In a robot's upper arm, a wide joint housing has to be joined to a slimmer tube. Design the link end between them. Datum: the mouth of the housing's bore, on the arm's axis.

- Housing: bore 182 H7, 24 mm deep, with a ledge at its floor. Twelve M8 countersunk screws point inward through its 7 mm wall, evenly spaced, 12 mm inside the mouth.
- Tube: aluminium, 120 mm outside, 5 mm wall, its end trued to 119.2 mm over 50 mm. That end stands 55.5 mm outside the housing's mouth. It is bonded, and also held by six M4 countersunk screws 10 mm from the socket's mouth.
- A hose clamp with a 128 mm bore, 16 mm wide, sits over those six screws.
- Four cables run through the middle and need 60 mm.
- The joint can apply 1,500 N m of bending.
- The surface is seen and wiped clean. We build 150 arms a year.

Everything here is round about one axis, so the piece is turned, from thick 6061-T6 tube that already has most of the hole. A casting would need a pattern, and all its seats would still have to be turned.

At the wide end a 181.9 mm spigot enters the housing and seats on the ledge at its floor. The outer shoulder stays 0.5 mm clear of the mouth, so only one face locates. The spigot's rim is 14 mm thick, to give the M8 screws enough thread. In bending, the worst screw carries 4 × 1,500 ÷ (12 × 0.182) = 2.7 kN across it, about 75 MPa.

The outside then curves from 196 down to 128 mm, where the hose clamp grips. The socket is 119.4 mm wide and 50 mm deep, which leaves 0.1 mm of adhesive all round. Its 4.3 mm wall holds the countersinks of the M4 screws, and the clamp covers them.

Inside, the bore tapers to 109.4 mm, so the cables pass freely.

The part in FreeCAD (millimetres):

```python
"""Upper arm bell. z = 0 lies 1 mm outside the mouth of the housing's bore; z points toward the tube."""

import math
import FreeCAD as App
import Part
from FreeCAD import Vector

CLEAR = {3: 3.4, 4: 4.5, 5: 5.5, 6: 6.6, 8: 9, 10: 11, 12: 13.5, 16: 17.5}
SUNK_HEAD, SUNK_BELOW = 2.24, 0.5            # ISO 10642 head, times d; how far it lies under a round face
SPIGOT_PLAY = 0.1
SEAM = 1                                     # from the mouth of the housing's bore out to z = 0


class UPPER_TUBE:
    d = 120
    socket = 50
    boss = 128
    bell = 104


GLUE_GAP, TUBE_SCREWS, TUBE_SCREW_AT = 0.2, 6, 10      # tubes are bonded, and screwed under the ring clamps
TUBE_SKIM = 0.8                              # a drawn tube's ends are trued to so much under its diameter


class J50:
    collar_d = 198
    spigot_d = 182
    spigot_h = 24
    rim = 14
    collar_m = 8
    collar_n = 12


def radial(r, z, count):
    """Places round a collar, each with its z pointing outward."""
    outward = App.Placement(Vector(r, 0, z), App.Rotation(Vector(0, 1, 0), 90))
    return [App.Placement(Vector(), App.Rotation(Vector(0, 0, 1), (k + 0.5) * 360 / count)) * outward
            for k in range(count)]


def half_section(profile):
    """The face that is revolved about z."""
    points = [Vector(r, 0, z) for r, z in profile]
    return Part.Face(Part.makePolygon(points + points[:1]))


def radial_holes(places, d, depth):
    hole = Part.makeCylinder(d / 2, depth + 1, Vector(0, 0, -depth))
    return [hole.transformed(p.toMatrix()) for p in places]


def countersink_d(m):
    return SUNK_HEAD * m + 2 * SUNK_BELOW


def sunk_holes(places, m, depth):
    """Countersunk clearance holes."""
    r, top = CLEAR[m] / 2, countersink_d(m) / 2
    section = half_section([(0, -depth), (r, -depth), (r, r - top), (top + 0.2, 0.2), (0, 0.2)])
    hole = section.revolve(Vector(0, 0, 0), Vector(0, 0, 1), 360)
    return [hole.transformed(p.toMatrix()) for p in places]


def spigot_places(j):
    return radial(j.spigot_d / 2, -SEAM - j.spigot_h / 2, j.collar_n)


def tube_socket(t):
    return t.d - TUBE_SKIM + GLUE_GAP


def tube_screw_places(t, d):
    return radial(d / 2, -TUBE_SCREW_AT, TUBE_SCREWS)


def upper_bell_outline():
    """Corners (r, z): outside (a third number is the radius of an arc that ends there) and inside, each from the spigot to the tube."""
    j, t = J50, UPPER_TUBE
    z0, r, socket = -SEAM - j.spigot_h, (j.spigot_d - SPIGOT_PLAY) / 2, tube_socket(t) / 2
    outside = [(r - 1, z0), (r, z0 + 1), (r, -0.5), (j.collar_d / 2 - 1, -0.5), (j.collar_d / 2 - 1, 3),
               (t.boss / 2, t.bell - 20, 135), (t.boss / 2, t.bell)]
    inside = [(j.spigot_d / 2 - j.rim, z0), (j.spigot_d / 2 - j.rim, 10), (socket - 5, t.bell - t.socket - 5),
              (socket - 5, t.bell - t.socket), (socket, t.bell - t.socket), (socket, t.bell - 1), (socket + 1, t.bell)]
    return outside, inside


def hollow_arc(a, b, radius):
    """An arc from a to b that bows toward the axis."""
    chord = b - a
    sagitta = radius - math.sqrt(radius ** 2 - (chord.Length / 2) ** 2)
    side = Vector(-chord.z, 0, chord.x).normalize()
    return Part.Arc(a, (a + b) * 0.5 + side * sagitta, b)


def bell_section(outside, inside):
    corners = outside + inside[::-1]
    edges = []
    for a, b in zip(corners, corners[1:] + corners[:1]):
        start, end = Vector(a[0], 0, a[1]), Vector(b[0], 0, b[1])
        curve = hollow_arc(start, end, b[2]) if len(b) > 2 else Part.LineSegment(start, end)
        edges.append(curve.toShape())
    return Part.Face(Part.Wire(edges))


UPPER_BELL_MOUTH = App.Placement(Vector(0, 0, UPPER_TUBE.bell), App.Rotation())

bell = bell_section(*upper_bell_outline()).revolve(Vector(0, 0, 0), Vector(0, 0, 1), 360)
bell = bell.cut(radial_holes(spigot_places(J50), J50.collar_m, J50.rim + 1))
bell = bell.cut(sunk_holes([UPPER_BELL_MOUTH * p for p in tube_screw_places(UPPER_TUBE, UPPER_TUBE.boss)], 4, 5))

result = bell
Part.show(result)
```
